The fixed half of a folding joint between a drone's frame and one rotor arm. Datum: centre of the closing face, x outward along the arm, y toward the fold pin, z parallel to it.

- Frame block: flat at x = -24, with four M6 threads on a 22.5 mm radius at 45 degrees, and two pressed 4 mm dowels at y = -22 and 20 whose spacing scatters by 0.03 mm.
- The arm's socket closes on x = 0. A 2.6 mm chamfer along its edge at y = 28 leaves room for fillets at the foot of the fork. Its lug, 28 mm high over its bushes, turns on a 10 mm shoulder screw, 40 mm long, at y = 38.5.
- Folded 106 degrees, the socket stops against y = 28. A 5 mm lock pin then enters at (-13.2, 33.7).
- Latch: a 10 mm barrel, 24 mm long, at (-12, -41), pulled outward with 4.9 kN by a 6 mm stud that swings 25 degrees.
- Leads and a hose pass through a 30 mm bore.
- The fold pin pulls outward with 5.7 kN. Rotor lift adds 273 N m at the face.
- Yearly need: 1,200.

Fork, latch ears and bolted face must keep their places to one another under high local loads, so I mill all of them from one block of 7075, tumble it and anodise it.

The fork opens 28.2 mm, 0.1 mm clear of the bushes on each side, and measures 39.8 mm outside so that the 40 mm shoulder screw tightens without pinching it. Each cheek is 5.8 mm thick. At the pin, 2.85 kN on 58 mm² gives 49 MPa without lift. Even if the cheeks, 34 mm apart, took the whole 273 N m of lift, the lower one would carry 8 kN more, which makes 188 MPa; 7075 yields at about 500 MPa.

The M6 heads sit in 7 mm deep pockets, 1 mm below the closing face. At the frame block the lift moment is 283 N m, which loads each lower screw with about 3 kN, well below the 9 kN or so to which an M6 is tightened.

The dowel holes are 4.05 mm, since two tight holes would not accept the dowels' scatter. A 6.3 mm slot through the latch ears lets the stud swing. The cable bore has a 1 mm chamfer where leads cross the joint.

The model, in build123d:

```python
"""Hinge root."""

import math
from build123d import *

DUCT_D = 30
HINGE_W, ROOT_L, ROOT_BOLT_R, ROOT_HEAD_D, ROOT_HEAD_DEPTH = 56, 24, 22.5, 11, 7
PIN_Y = 38.5
PIN_D = 10
LUG_R = 10
LUG_H = 26
BUSH_FLANGE = 1
RELIEF = 3.2
FORK_H = 39.8
DOWEL_YS = (-22, 20)
DOWEL_D = 4
DOWEL_PLAY = 0.05  # the dowels are pressed into the block, and the root slips over them
FLANGE_L = 16
LATCH_Y = -41
LATCH_SLOT = 6.3
TAIL_GAP = 6.5
BARREL_D = 10
LINK_L = 44
ROOT_EAR_H = 24
SHOE_T = 4.5
SEAT_R = 13.5
SEAT_DEPTH = 0.5
CAM_R = 8.5
CAM_THROW = 3.5
CAM_PAST = 8
LOCK_D = 5
LOCK_PLAY = (0.1, 0.4)
STOW_R = 14
STOW_ANGLE = 200
CLEAR = {2.5: 2.9, 3: 3.4, 4: 4.5, 5: 5.5, 6: 6.6, 8: 8.4}
LEAD = 0.5
DOWN = (0, 0, -1)
MINUS_X = (-1, 0, 0)
ON_BASE = (Align.CENTER, Align.CENTER, Align.MIN)
SIDES = (-1, 1)


def sin(angle):
    return math.sin(math.radians(angle))


def cos(angle):
    return math.cos(math.radians(angle))


def polar(r, angle):
    return Vector(r * cos(angle), r * sin(angle))


ROOT_BOLTS = [polar(ROOT_BOLT_R, 45 + 90 * k) for k in range(4)]
CAM = polar(CAM_THROW, 180 + CAM_PAST)
SEAT_X = FLANGE_L + SHOE_T - SEAT_DEPTH + SEAT_R
LEVER_X = SEAT_X - math.sqrt((SEAT_R - CAM_R) ** 2 - CAM.Y**2) - CAM.X
LINK_X = LEVER_X - LINK_L


def facing(point, way):
    return Plane(origin=Vector(point), z_dir=Vector(way)).location


def drill(points, d, depth, way=DOWN):
    with Locations(*[facing(p, way) for p in points]):
        Cylinder(d / 2, depth, align=ON_BASE, mode=Mode.SUBTRACT)


def lead_in(points, d, way=DOWN, size=LEAD):
    with Locations(*[facing(p, way) for p in points]):
        Cone(d / 2 + size, d / 2, size, align=ON_BASE, mode=Mode.SUBTRACT)


def near(sketch, *points):
    return [sketch.vertices().sort_by_distance(tuple(Vector(p)))[0] for p in points]


half, gap = HINGE_W / 2, LUG_H / 2 + BUSH_FLANGE + 0.1
with BuildPart() as part:
    with BuildSketch() as plan:
        Polygon((-ROOT_L, -half), (0, -half), (0, PIN_Y), polar(LUG_R, 125) + Vector(0, PIN_Y), (-ROOT_L, half + 6), align=None)
        with Locations((0, PIN_Y)):
            Circle(LUG_R)
        fillet(near(plan, (0, PIN_Y - LUG_R)), RELIEF)
    extrude(amount=half, both=True)
    with Locations((0, half + 20)):
        Box(3 * ROOT_L, 40, 2 * gap, mode=Mode.SUBTRACT)
    with BuildSketch(Plane.XZ.offset(-half)):
        with Locations((LUG_R - 4, 0)):
            RectangleRounded(2 * LUG_R, 2 * gap, RELIEF)
    extrude(amount=4, mode=Mode.SUBTRACT)
    for side in SIDES:
        with Locations((0, half + 20, side * (FORK_H / 2 + 10))):
            Box(3 * ROOT_L, 40, 20, mode=Mode.SUBTRACT)
    with BuildSketch() as ears:
        Polygon((-ROOT_L, -half), (LINK_X - 7, LATCH_Y - 9), (LINK_X + 7, LATCH_Y - 9), (0, -half), align=None)
        fillet(ears.vertices().group_by(Axis.Y)[0], 7)
    extrude(amount=ROOT_EAR_H / 2, both=True)
    with Locations((-ROOT_L / 2, LATCH_Y + TAIL_GAP - 10)):
        Box(ROOT_L, 20, LATCH_SLOT, mode=Mode.SUBTRACT)
    drill([(0, 0, 0)], DUCT_D, ROOT_L, MINUS_X)
    lead_in([(0, 0, 0)], DUCT_D, MINUS_X, 1)
    bolts = [(0, p.X, p.Y) for p in ROOT_BOLTS]
    drill(bolts, CLEAR[6], ROOT_L, MINUS_X)
    drill(bolts, ROOT_HEAD_D, ROOT_HEAD_DEPTH, MINUS_X)
    drill([(0, y, 0) for y in DOWEL_YS], DOWEL_D + DOWEL_PLAY, ROOT_L, MINUS_X)
    drill([(0, PIN_Y, half)], PIN_D, HINGE_W)
    drill([Vector(0, PIN_Y, half) + polar(STOW_R, STOW_ANGLE)], LOCK_D + LOCK_PLAY[0], HINGE_W)
    drill([(LINK_X, LATCH_Y, half)], BARREL_D, HINGE_W)
    for side in SIDES:
        lead_in([(0, PIN_Y, side * FORK_H / 2)], PIN_D, (0, 0, -side))

result = part.part
```
